- Carries the right ends of two guide rods and a lead screw in a syringe pump. Datum: screw axis, and the face toward the sliding pusher.
- Rods: 5.95 mm, at 21 to each side and 5.5 up; they end here and must be locked.
- Screw: floating bearing 695 (13 outside, 4 wide). A pulley turns 1 mm beyond the outer face.
- A 4.95 mm rod at 21 to the front, 4.5 down, may stand 7.5 out of the pusher when that touches this part.
- Bed: 16 below the axis, 55 wide, M3 threads at 12 to each side, 4 from the datum face. M3 x 25 cap screws may enter it by 4.5.
- Must come off with the case below left shut.
- Belt cover: two M3 screws in the rear side, 3 and 11.5 down, 4 from the datum face.
- Load: up to about 90 N down from the two rods together, and 60 N up from the screw.
- Drips, ethanol; 500 a year.

Rods and screw must be parallel, so accuracy between the bores matters more than strength. I mill the support from 6061-T6, cut the 13 mm bearing bore and both 6 mm rod holes in one set-up, and anodise it.

- **Thickness 8 mm:** the sunk cap heads need 6 mm counterbores, which leaves 1 mm of wall each side. The front rod's 7.5 mm end also stays inside its 6.5 mm clearance hole.
- **Fixing from above:** the heads seat 4.5 mm above the axis, so 25 mm screws end 20.5 mm below it, 4.5 mm into the bed. The 3.8 mm holes let the support settle on the rods before it is tightened.
- **Bearing bore:** plain and right through, so the bearing can shift along it.
- **Rod locks:** an M3 hole runs down onto each rod from the top, within reach of a key.
- **Cover threads:** 6 mm deep in the rear side.

The model, in CadQuery:

```python
"""Right support."""

import cadquery as cq

M3_LOOSE = 3.8
AXIS_RISE = 21
HALF, BASE_T = 27.5, 5
BASE_TOP = BASE_T - AXIS_RISE
SUPPORT_TOP, SUPPORT_CHAMFER = 11.5, 1.5
RIGHT_T = 8
SUPPORT_SCREW_Y = 12
RIGHT_SCREWS = [(0, i * SUPPORT_SCREW_Y) for i in (-1, 1)]
ROD_HOLE = 6
RODS = [(-21, 5.5), (21, 5.5)]
STOP_AT = (-21, -4.5)
STOP_CLEAR = 6.5
BEARING_D = 13
COVER_SCREWS = (-11.5, -3)
BLOCK_SEAT, CAP_SINK_D = 4.5, 6


def tapped(size, depth, core):
    """A blind thread to its depth, with the drilled hole three pitches deeper."""
    end = depth + 3 * (size - core)
    corners = [(0, 0), (size, 0), (size, -depth), (core, -depth), (core, -end), (0, -end - 0.3 * core)]
    return (
        cq.Workplane("XY")
        .polyline([(d / 2, y) for d, y in corners])
        .close()
        .revolve(360, (0, 0, 0), (0, 1, 0))
    )


def support(thickness):
    return (
        cq.Workplane("XY", origin=(0, 0, BASE_TOP))
        .box(thickness, 2 * HALF, SUPPORT_TOP - BASE_TOP, centered=(False, True, False))
        .edges("|X and >Z")
        .chamfer(SUPPORT_CHAMFER)
        .copyWorkplane(cq.Workplane("YZ", origin=(thickness, 0, 0)))
        .pushPoints(RODS)
        .hole(ROD_HOLE)
        .pushPoints([STOP_AT])
        .hole(STOP_CLEAR)
    )


plate, thread = support(RIGHT_T), tapped(3, 6, 2.5)
right = (
    plate.copyWorkplane(cq.Workplane("YZ", origin=(RIGHT_T, 0, 0)))
    .pushPoints([(0, 0)])
    .hole(BEARING_D)
    .copyWorkplane(cq.Workplane("XY", origin=(RIGHT_T / 2, 0, SUPPORT_TOP)))
    .pushPoints(RIGHT_SCREWS)
    .cboreHole(M3_LOOSE, CAP_SINK_D, SUPPORT_TOP - BLOCK_SEAT)
    .pushPoints([(0, y) for y, z in RODS])
    .hole(3, SUPPORT_TOP - RODS[0][1])
)
for z in COVER_SCREWS:
    right = right.cut(thread.translate((RIGHT_T / 2, HALF, z)))

result = right
```
